- Purpose: hold the outer ring of a motor's front ball bearing in its wall, inside a robot joint.
- Datum: the wall's front face, forward positive.
- Bearing: outer ring 32 mm outside, with a face from 29.7 mm diameter outward, standing 0.2 mm proud of the wall.
- Wall: four M2 threads on a 38 mm circle, 90 degrees apart.
- Through the middle: a hub of 27.4 mm diameter at 3,000 rpm.
- In front: a spinning cam 41.2 mm across begins at 3.7 mm, and a turning cup 43 mm across at 3.4 mm.
- Outside: fixed screw heads leave a 48.5 mm circle free.
- Load: 140 N axial thrust, either way.
- Greased space, up to 90 °C.
- Number: 1,500 a year.

There are 3.4 mm between the wall and the turning cup, and that decides the shape. The ring is 2 mm thick and lies on the proud bearing, so its front is at 2.2 mm and 1.2 mm stays free. A cap head 2 mm high would reach 4.2 mm and strike the cam. The four M2 screws are therefore countersunk, in 2.4 mm holes with 4.6 mm sinks.

The 30 mm bore covers 1 mm of the bearing's outer ring on each side and clears the hub by 1.3 mm. At 45 mm outside, the ring keeps 1.75 mm from the fixed screw heads.

Because it rests on the bearing and not on the wall, its screws clamp the ring. Each screw sees 140 / 4 = 35 N of thrust.

The countersinks leave only 0.9 mm of full thickness below them, so the ring is 7075 for its strength. It is turned from tube with the clamping face first, parted off, faced, drilled and tumbled.

The part in CadQuery (millimetres):

```python
"""Bearing retainer. z = 0 is its countersunk front face, 2.2 mm in front of the wall; +z points back toward the wall."""

import cadquery as cq

EDGE = 0.3
M2 = 2
CLEAR = {M2: 2.4}
SINK_D = 4.6  # countersink for ISO 10642 M2
RETAINER_D, RETAINER_BORE, RETAINER_T, RETAINER_PCD = 45, 30, 2, 38

ring = (
    cq.Workplane("XY")
    .circle(RETAINER_D / 2)
    .circle(RETAINER_BORE / 2)
    .extrude(RETAINER_T)
    .faces(">Z")
    .edges(cq.selectors.RadiusNthSelector(-1))
    .chamfer(EDGE)
    .faces(">Z")
    .edges(cq.selectors.RadiusNthSelector(0))
    .chamfer(0.2)
    .faces("<Z")
    .workplane(origin=(0, 0, 0))
    .polarArray(RETAINER_PCD / 2, 45, 360, 4)
    .cskHole(CLEAR[M2], SINK_D, 90)
)

result = ring
```
